- First gear of a small toy drive, fixed on the motor's shaft.
- Datum: the motor's front face, measured along the shaft.
- Shaft: 2 mm with a rolled knurl, ending at 9.5.
- It drives a crown gear of 28 teeth, module 0.5, at 3.5 to 1. That gear's axis crosses the shaft's line squarely at 15.
- The crown teeth lie between 7.45 and 8.4. Their tips are 1.7 from the shaft's axis and their roots 2.8.
- Room along the shaft: from 2 to 11.5.
- The motor gives 0.8 mN m at 8,400 rpm, runs free at 11,500 and stalls at 3 mN m.
- Greased, indoors, and it should run quietly.
- Quantity: 100,000 a year.

A ratio of 3.5 against 28 teeth means 8 teeth. At stall they carry only 3 / 2 = 1.5 N, so the hold on the shaft matters more than tooth strength. Moulded acetal is quiet at motor speed and needs no cutting.

With so few teeth the wall over the bore is thin. I shift the profile outward by 0.35 of the module, which raises the root radius from 1.38 to 1.55 and the wall from 0.4 to 0.57 mm. The tips then reach 2.68, which leaves 0.12 to the crown gear's roots, and the crown's tips keep 0.15 from the pinion's root.

The mesh uses only about 1 mm of length. The pinion is 5 mm long so that its bore grips more of the knurl. The bore is 1.96, a press fit on the 2 mm shaft.

The model, in FreeCAD:

```python
"""Motor pinion. Z runs along the shaft, away from the motor; Z = 0 is the pinion's near end, which sits 4.8 from the motor's front face."""

import math
import FreeCAD as App
import Part
from FreeCAD import Vector

AXLE_D = 2
KNURLED = 0.04  # a bore is this much under the wire, on which a rolled knurl stands 0.06 high


def polar(length, angle):
    return Vector(length * math.cos(math.radians(angle)), length * math.sin(math.radians(angle)), 0)


def lean(angle):
    return math.tan(math.radians(angle))


MODULE = 0.5
SHIFT = 0.35
FAST_TEETH, PINION_TEETH = 8, 9  # this pinion's teeth, and the most that any pinion of this drive has


def teeth(count, module):
    """An involute wheel with 20 degree flanks. Pinions are shifted out and wheels in; the wheels have the backlash."""
    shift, thinner = (SHIFT, 0) if count <= PINION_TEETH else (-SHIFT, 0.18 * module)
    pitch = module * count / 2
    base, tip, root = pitch * math.cos(math.radians(20)), pitch + module * (1 + shift), pitch - module * (1.25 - shift)
    involute = lambda r: math.tan(a := math.acos(base / max(r, base))) - a
    half = lambda r: math.degrees((math.pi / 2 + 2 * shift * lean(20)) / count - thinner / (2 * pitch) + involute(pitch) - involute(r))
    start, edges = max(base, root), []
    for k in range(count):
        spot = lambda r, s, k=k: polar(r, 360 * k / count + s * half(r))
        for s in (-1, 1):
            edges.append(Part.Arc(spot(start, s), spot((2 * start + tip) / 3, s), spot(tip, s)).toShape())
            if root < start:
                edges.append(Part.makeLine(spot(root, s), spot(start, s)))
        edges += [Part.makeLine(spot(tip, -1), spot(tip, 1)), Part.makeLine(spot(root, 1), spot(root, -1, k + 1))]
    return Part.Face(Part.Wire(Part.sortEdges(edges)[0]))


def spur(count, module, low, high):
    return teeth(count, module).translated(Vector(0, 0, low)).extrude(Vector(0, 0, high - low))


pinion = spur(FAST_TEETH, MODULE, 0, 5)
pinion = pinion.cut(Part.makeCylinder((AXLE_D - KNURLED) / 2, 5))

result = pinion
Part.show(result)
```
